A tablet press of 2,300 kg stands on this part. The pressing force stays in the body above it. The turret's driving torque, 1.5 kN m at peak, passes through it from gear case to body.

Origin: turret axis (x right, y to the rear) and floor.
- Four rubber mounts, tops at height 53 mm, M20 studs at x ±510, y ±502.
- Body at height 130: side walls 12 mm thick, centred on x ±444; holes 17.5 mm at x ±472, y 0 and ±400; dowels 12 mm at (472, 200) and (-472, -200).
- Gear case at 130: holes 13.5 mm at (±170, -130) and (±205, 90); dowels 12 mm at (±176, 77).
- Motor plate at 130: M10 screws at x -300 and 220, y -447 and -307.
- Corner legs against x ±594 and y ±574: holes 11 mm at height 88, 70 mm from each corner.
- Panels rest at height 50 on 6 mm pins, ±420 mm from each side's middle, 11 mm inside the 1,240 x 1,200 mm casing.
- Dusty room; 60 a year.

The base carries weight, 2,300 kg × 9.81 / 4 = 5.6 kN at each mount, and the turret's torque: 1.5 kN m / 0.352 m = 4.3 kN at each of the gear case's two dowels. Grey iron GJL-300 takes both easily and casts well into a ribbed plate.

At 60 a year I cast it by the full-mould process. Each foam pattern is used up in its mould, so there are no patterns or core boxes to keep for the pockets underneath. The casting is then stress relieved, milled, drilled and painted.

The top is 12 mm thick over 10 mm ribs. Two ribs run along x ±444, right under the body's walls. The mounts stand 66 mm further out, so short ribs lead the load from there to 70 mm bosses round the studs.

Seats for body, gear case and motor stand 4 mm above the cast top, so the plate between them stays as cast. The body's M16 threads go 34 mm deep, about two diameters, in 50 mm bosses. Eight small ledges outside the rim hold the panels' pins.

The part in CadQuery (millimetres):

```python
"""Base."""

import math
import cadquery as cq


def cos(angle):
    return math.cos(math.radians(angle))


def corners(x, y):
    return [(x, y), (-x, y), (-x, -y), (x, -y)]


CLEAR = {3: 3.4, 4: 4.5, 5: 5.5, 6: 6.6, 8: 9, 10: 11, 12: 13.5, 16: 17.5, 20: 22}  # ISO 273
PITCH = {3: 0.5, 4: 0.7, 5: 0.8, 6: 1, 8: 1.25, 10: 1.5, 12: 1.75, 16: 2, 24: 3, 36: 4}
TAP_RUN_OUT = 4  # thread beyond a screw's tip, where a rib stands behind the wall
PAD = 4
CASE_W, CASE_D = 1240, 1200
SKIRT_Z = 50
SIDES = {"front": (0, CASE_W / 2, CASE_D / 2), "right": (90, CASE_D / 2, CASE_W / 2), "rear": (180, CASE_W / 2, CASE_D / 2), "left": (270, CASE_D / 2, CASE_W / 2)}  # turn, half length, distance
PANEL_PIN_X, PANEL_PIN_IN = 420, 11
LEG = 120
LEG_SCREW_IN = 70
LEG_SCREW_Z = (88, 1060)
BASE_Z = 53
BASE_TOP = 130
FRAME_IN = 26
FRAME_X, FRAME_Y = CASE_W / 2 - FRAME_IN, CASE_D / 2 - FRAME_IN  # half sizes of the base
BODY_X = 450
BODY_WALL = 12
FOOT_X = 494
CAST_RIM = 16
BODY_SCREWS, BODY_DOWELS = [(x, y) for x in (-472, 472) for y in (-400, 0, 400)], [(472, 200), (-472, -200)]
MOUNTS = corners(510, 502)
MAIN_WORM = (5, 2, 70, 60)  # module, starts, worm's pitch diameter, wheel's teeth
MOTOR_X = -205
MOTOR_SEAT_SCREWS = [(x, y) for x in (-95, 425) for y in (-70, 70)]
BELT_CENTRES = 563.53
CASE_FEET = [(-170, -130), (170, -130), (-205, 90), (205, 90)]
CASE_DOWELS = [(-176, 77), (176, 77)]  # they centre the case on the spindle


def lead_angle(pair):
    module, starts, diameter, _ = pair
    return math.degrees(math.asin(module * starts / diameter))


def wheel_radius(pair):
    return pair[0] * pair[3] / cos(lead_angle(pair)) / 2


def centres(pair):
    return wheel_radius(pair) + pair[2] / 2


WORM_Y = centres(MAIN_WORM)
MOTOR_Y = WORM_Y - BELT_CENTRES


def shifted(points, by):
    return [(u + by[0], v + by[1]) for u, v in points]


def block(x, y, z):
    """A box between two values on each axis."""
    return (
        cq.Workplane("XY")
        .box(abs(x[1] - x[0]), abs(y[1] - y[0]), abs(z[1] - z[0]))
        .translate((sum(x) / 2, sum(y) / 2, sum(z) / 2))
    )


def boss(diameter, points, bottom, top):
    return cq.Workplane("XY", origin=(0, 0, bottom)).pushPoints(points).circle(diameter / 2).extrude(top - bottom)


def core_size(d, pitch=None):
    return round(d - (pitch or PITCH[d]) + 0.01, 1)


def tap(d, depth):
    """A blind thread towards the rear; its core hole goes three pitches deeper."""
    core = cq.Workplane("XZ").circle(core_size(d) / 2).extrude(-(depth + 3 * PITCH[d]))
    return cq.Workplane("XZ").circle(d / 2).extrude(-depth).union(core)


def window(x, y, z, radius):
    """A block with rounded upright edges."""
    return block(x, y, z).edges("|Z").fillet(radius)


def at_side(tool, side, x, y, z):
    """x along a side of the casing, y inward from its face."""
    turn, _, distance = SIDES[side]
    return tool.translate((x, y - distance, z)).rotate((0, 0, 0), (0, 0, 1), turn)


def frame_slab(bottom, top):
    """The base has pads for the legs at its corners."""
    slab = window((PAD - FRAME_X, FRAME_X - PAD), (PAD - FRAME_Y, FRAME_Y - PAD), (bottom, top), 12)
    for x, y in corners(1, 1):
        slab = slab.union(window((x * (FRAME_X - LEG), x * FRAME_X), (y * (FRAME_Y - LEG), y * FRAME_Y), (bottom, top), 12))
    return slab


def bays(mouth, floor, thickness=10, radius=10, root=5):
    """Cored pockets between the ribs and bosses, with a fillet round their floor."""
    under_wall = BODY_X - BODY_WALL / 2
    half = thickness / 2
    z = (mouth, floor)
    inside_x, inside_y = FRAME_X - CAST_RIM, FRAME_Y - CAST_RIM
    cores = block((-inside_x, inside_x), (-inside_y, inside_y), z)
    for x in (-under_wall, 0, under_wall):
        cores = cores.cut(block((x - half, x + half), (-FRAME_Y, FRAME_Y), z))
    for y in (-240, 240):
        cores = cores.cut(block((-FRAME_X, FRAME_X), (y - half, y + half), z))
    for x, y in MOUNTS:
        reach = [math.copysign(end, x) for end in (under_wall, FRAME_X)]
        cores = cores.cut(block(reach, (y - half, y + half), z))
    cores = cores.cut(boss(70, MOUNTS, mouth, floor))
    cores = cores.edges("|Z exc ((<X or >X) and (<Y or >Y))").fillet(radius)
    cores = cores.edges("|Z and (<X or >X) and (<Y or >Y)").fillet(12)
    return cores.faces(">Z").edges().fillet(root)


def base_casting():
    rim, top = BASE_Z + PAD, BASE_TOP - PAD
    base = frame_slab(rim, top).cut(bays(rim, top - 12))
    base = base.union(boss(70, MOUNTS, BASE_Z, BASE_TOP))
    base = base.union(boss(36, CASE_FEET + shifted(MOTOR_SEAT_SCREWS, (MOTOR_X, MOTOR_Y)), BASE_TOP - 32, BASE_TOP))
    base = base.union(boss(36, CASE_DOWELS, BASE_TOP - 32, BASE_TOP))
    base = base.union(boss(50, BODY_SCREWS + BODY_DOWELS, top - 30, top))
    for side in (-1, 1):
        base = base.union(window((side * (BODY_X - BODY_WALL), side * FOOT_X), (-450, 450), (top, BASE_TOP), 10))  # pads for the body
    base = base.union(cq.Workplane("XY", origin=(0, 0, top)).circle(350 / 2).circle(290 / 2).extrude(PAD))  # for the gear case
    base = base.union(window((MOTOR_X + 50, MOTOR_X + 230), (MOTOR_Y - 110, MOTOR_Y + 110), (top, BASE_TOP), 10))  # for the motor's seat
    # The panels stand on these ledges of the base.
    ledge = block((-15, 15), (2, FRAME_IN + CAST_RIM), (-12, 0)).union(
        block((-15, 15), (FRAME_IN + PAD, FRAME_IN + CAST_RIM), (0, rim - SKIRT_Z))
    )
    for side in SIDES:
        for x in (-PANEL_PIN_X, PANEL_PIN_X):
            base = base.union(at_side(ledge, side, x, 0, SKIRT_Z))
    return base


base = base_casting()

# panel pins
PANEL_PINS = corners(PANEL_PIN_X, CASE_D / 2 - PANEL_PIN_IN) + corners(CASE_W / 2 - PANEL_PIN_IN, PANEL_PIN_X)
base = (
    base.copyWorkplane(cq.Workplane("XY", origin=(0, 0, SKIRT_Z)))
    .pushPoints(PANEL_PINS)
    .cskHole(6, 7, 90, 12)
)

# leg threads
leg_thread = tap(10, CAST_RIM + TAP_RUN_OUT)
for side, (_, half, _) in SIDES.items():
    for x in (-1, 1):
        base = base.cut(at_side(leg_thread, side, x * (half - FRAME_IN - LEG_SCREW_IN), FRAME_IN, LEG_SCREW_Z[0]))

base = (
    base.copyWorkplane(cq.Workplane("XY", origin=(0, 0, BASE_TOP)))
    .pushPoints(MOUNTS)
    .hole(CLEAR[20], BASE_TOP - BASE_Z)
    .pushPoints(BODY_SCREWS)
    .hole(16, 34)  # M16, also for lifting eyes
    .pushPoints(BODY_DOWELS)
    .cskHole(12, 14, 90, 21)
    .pushPoints(CASE_DOWELS)
    .cskHole(12, 14, 90, 14)
    .pushPoints(CASE_FEET)
    .hole(12, 32)  # M12
    .pushPoints(shifted(MOTOR_SEAT_SCREWS, (MOTOR_X, MOTOR_Y)))
    .hole(10, 32)  # M10
)

result = base
```
